A hoist's slip clutch is set by squeezing a wave spring. The part wanted here does the squeezing: fitters turn it on a test rig until the clutch slips at 2.95 N m, then lock it.

- It screws into a drum with an M54 × 1 internal thread, 9 mm deep.
- Spring: 43.5 inside, 51.6 outside, 220 N at its set height, 40 N/mm.
- A fixed boss of 36 mm diameter stands through the middle and must not be touched at 2200 rpm.
- Two M3 screws with 1.4 mm brass tips press radially on the rim, 3 mm along the axis from the spring's near end at the middle setting. The part moves 1.2 mm outward or 2.4 inward from its middle setting.
- Only the outer face can be reached with a tool.
- Room along the axis: 8 mm at the middle setting.
- Dry, enclosed. 40 a year.

At 220 N strength hardly matters; fine setting and a square face do. With a 1 mm pitch, one turn changes the spring by 40 N, so a small part of a turn trims the torque. I turn the ring from S355, cutting the thread and the spring face in one chucking so they stay square.

The bore is 39, which clears the fixed boss by 1.5 mm all round. Between it and the thread the face covers the whole spring, even inside its 0.5 chamfers. The 6 mm thickness gives six pitches of thread and a rim for the lock screws' brass tips; from 1.8 mm inward they start to overhang its chamfer, and at the deepest setting 0.8 of their 1.4 mm still bears.

For the tool, two blind holes of 3.5, 3.5 deep, lie opposite each other on a 23 mm radius in the outer face. They take a pin spanner and leave the spring face whole.

The part in CadQuery (millimetres):

```python
"""Clutch nut. Presses the clutch's spring, and so sets the torque at which it slips"""

import cadquery as cq

EDGE = 0.5  # lead-in chamfer of turned pieces

COVER_FLOOR = 151.5
FLAME_END = COVER_FLOOR + EDGE + 13
FRONT_BEARING = (FLAME_END + 0.5, FLAME_END + 7.5)
ROTOR_FACE = FRONT_BEARING[1] + 0.5
CLUTCH_DISC = (ROTOR_FACE, 176.5)
LINING_T = 1
PRESSURE_T = 2
WAVE_H = 4.6
PRESSURE_AT = CLUTCH_DISC[0] - LINING_T - PRESSURE_T
CLUTCH_THREAD = (54, 1)
CLUTCH_NUT_T = 6
CLUTCH_NUT_SPAN = PRESSURE_AT - WAVE_H - CLUTCH_NUT_T, PRESSURE_AT - WAVE_H
SPANNER_HOLES = [(23, 0), (-23, 0)]
SPANNER_HOLE = (3.5, 3.5)

nut = (
    cq.Workplane("XY", origin=(0, 0, CLUTCH_NUT_SPAN[0]))
    .circle(CLUTCH_THREAD[0] / 2)  # M54 x 1
    .circle(39 / 2)
    .extrude(CLUTCH_NUT_T)
    .edges("%CIRCLE")
    .chamfer(EDGE)
)

diameter, depth = SPANNER_HOLE
drill = (
    cq.Workplane("XZ")
    .polyline([(0, 0), (diameter / 2, 0), (diameter / 2, depth), (0, depth + 0.3 * diameter)])  # the drill's point
    .close()
    .revolve(360, (0, 0, 0), (0, 1, 0))
)
for x, y in SPANNER_HOLES:
    nut = nut.cut(drill.translate((x, y, CLUTCH_NUT_SPAN[0])))

result = nut
```
